The lid of our tap-off box has to come to rest when it is 110 degrees open, and this part on the rear wall stops it. Take the lid's pivot axis as origin, with x to the rear and z up.

The rear wall's outer face is at x = 8 mm and is flat from z = -45 to 47, over a width of 170 mm. With the lid shut, its coated rear skirt has its outer face at x = 14 and runs from z = 36 to 55; it is 182 mm wide and 1 mm thick. That outer face should land flat on the stop. On its way the skirt must pass freely.

The lid weighs about 1 kg. When it is open, its weight acts about 100 mm behind the pivot. The box is used indoors in workshops. We make 4,000 boxes a year, with one stop each.

Turned through 110 degrees, the skirt's outer face lies on a line that falls 20 degrees toward the rear. The stop is built round that line: a channel of 1.5 mm galvanised steel whose two flanges have their upper edges cut to it. The lid rests on both edges, 60 mm apart, so it can't rock.

The noses reach 38 mm out from the wall, almost to the lid's corner, so the whole depth of the skirt is supported. The load is small: 1 x 9.81 x 100 / 45 = 22 N, shared by two flanges that stand on edge.

Above the noses the flanges are cut back to within 34 mm of the pivot. The skirt's nearest edge swings past at 38 mm, so it clears them by 4. The back is 70 mm high and gives room for spot welds. Laser cutting and two folds suit 4,000 a year, and the edges are deburred because they touch the lid's coating.

The model, in CadQuery:

```python
"""Lid stop. A channel on the rear wall. The open lid's rear skirt lies on its two noses.

The lid's pivot axis, the brief's origin, lies here at x = 270, z = 41.
"""

import cadquery as cq

END_X = (-34, 278)
END_T = 1.5
LID_X = (-42, 284)
LID_Z = 96
PIVOT_X = 270
PIVOT_Z = 41
LID_OPEN = 110
STOP_W = 60
STOP_H = 70


def channel(x, length, width, r):
    """A block from x outwards, with its two upright edges at x rounded."""
    return (
        cq.Workplane("XY", origin=(x, 0, 0))
        .box(length, width, STOP_H, centered=(False, True, False))
        .edges("|Z and <X")
        .fillet(r)
    )


opened = (
    cq.Location((PIVOT_X, PIVOT_Z, 0))
    * cq.Location((0, 0, 0), (0, 0, 1), -LID_OPEN)
    * cq.Location((-PIVOT_X, -PIVOT_Z, 0))
)
nose, throat = (
    (opened * cq.Location((LID_X[1], LID_Z - down, 0))).toTuple()[0][:2] for down in (1, 24)
)
length = nose[0] - END_X[1]

outside = channel(END_X[1], length, STOP_W + END_T, 2 * END_T)
inside = channel(END_X[1] + END_T, length, STOP_W - END_T, END_T)
relief = (
    cq.Workplane("XZ")
    .polyline([nose, (nose[0], STOP_H), (END_X[1] + 9, STOP_H), throat])
    .close()
    .extrude(STOP_W, both=True)
)

result = outside.cut(inside).cut(relief)
```
